In a wafer washer, a post rises through the floor of a wet tub and swings a spray arm. A fixed collar stands round the post, and the motor is underneath. We need something on the post that keeps water out of the collar.

Heights are from the collar's top rim:
- Post: 16 mm diameter, swings 70 degrees at up to 90 degrees a second.
- Collar: 20 mm outside, 17 mm bore, 60 mm tall. Nothing may rub on it.
- The spray arm's pipes cross the post with their undersides 52.5 mm above the rim.
- The part goes in from above, already on the post, through a 29 mm hole in the deck.
- Water runs down the post and splashes from all sides; it carries silicon slurry.
- No load but its own weight.

Quantity: 200 a year.

Water comes two ways, down the post and as splash, so the cap needs a tight bore and an overhanging skirt. The bore is 16.06 mm, which leaves 0.03 mm a side for sealing compound. That both fixes the cap and stops water creeping down the post, over a grip 8 mm long.

The skirt is 12 mm deep and 24 mm inside. Set 2 mm above the collar's rim, the cap overlaps the collar by 10 mm with 2 mm of air all round, so splash would have to climb to get in and nothing rubs.

Outside it is 28 mm, which passes the 29 mm hole and leaves a 2 mm skirt wall. A 4 mm chamfer round the top leaves only a narrow flat ring where water could stand.

It is turned from 304 bar and passivated. At 200 a year a moulded cap would need a tool for a piece that a lathe makes complete.

The part in OpenSCAD (millimetres):

```openscad
// Spray cap. Its skirt hangs over the collar, and sheds what runs down the post.
// z = 0 is the shoulder inside the cap, which stands 2 mm above the collar's rim.

$fn = 96;

SPRAY_COLLAR_D = 20;
SPRAY_POST_D = 16;
SPRAY_CAP_D = 28;
SPRAY_CAP_SKIRT = 12;
SPRAY_CAP_H = 8;
RIM_CHAMFER = 0.5;
TOP_CHAMFER = 4;

inner = SPRAY_POST_D / 2 + 0.03;
skirt = SPRAY_COLLAR_D / 2 + 2;
outer = SPRAY_CAP_D / 2;

rotate_extrude()
    polygon([
        [skirt, -SPRAY_CAP_SKIRT],
        [outer - RIM_CHAMFER, -SPRAY_CAP_SKIRT],
        [outer, -SPRAY_CAP_SKIRT + RIM_CHAMFER],
        [outer, SPRAY_CAP_H - TOP_CHAMFER],
        [outer - TOP_CHAMFER, SPRAY_CAP_H],
        [inner, SPRAY_CAP_H],
        [inner, 0],
        [skirt, 0]
    ]);
```
